- Carries the pivot of a suspension rocker on a vehicle's tube frame.
- Datum: the pivot axis, which is level and runs parallel to the frame rail.
- Rail: 30 mm square tube. Its outer side face is 15 mm inboard of the axis, and it spans 20 to 50 mm below it. The part is welded to that face.
- Rocker: two plates, 37.5 mm apart, swing about 40 degrees on a 10 mm pin.
- The pin turns in two plastic bushes, 12 mm outside, 9 mm deep, each with a flange 1 mm thick against the rocker.
- Load on the bump stop: 1.3 kN outward and 1.8 kN up.
- Mud and rain; eight needed a year.

A plain block does this with one saw cut and one hole. I cut it from S235 bar, 30 x 35 x 65 mm, and weld it to the rail. A folded bracket would need two aligned holes and would hold each bush by a thin edge.

The 30 mm thickness puts the axis in the middle of the bar when its back lies on the rail. The block reaches 50 mm below the axis, so it covers the rail's full height and can be welded above and below. Its 35 mm width plus two bush flanges makes 37 mm, which leaves the rocker 0.5 mm of side play.

The combined load is 2.2 kN. On two bushes of 9 x 10 mm that is 12 MPa, modest for plastic. The 12 mm seat is reamed right through after welding, so heat can't pull the two bushes out of line. At least 9 mm of steel stays round it.

CAD program (FreeCAD, mm):

```python
"""Rocker block."""

import FreeCAD as App
import Part
from FreeCAD import Vector

Y = Vector(0, 1, 0)

TUBE = 30
NOSE_TOP = 525
BUSH = 12
ROCKER_PIVOT = (120, 545)

bottom = NOSE_TOP - TUBE - ROCKER_PIVOT[1]
lug = Part.makeBox(30, 35, 15 - bottom, Vector(-15, -17.5, bottom))
bore = Part.makeCylinder(BUSH / 2, 35, Vector(0, -17.5, 0), Y)

result = lug.cut(bore)
Part.show(result)
```
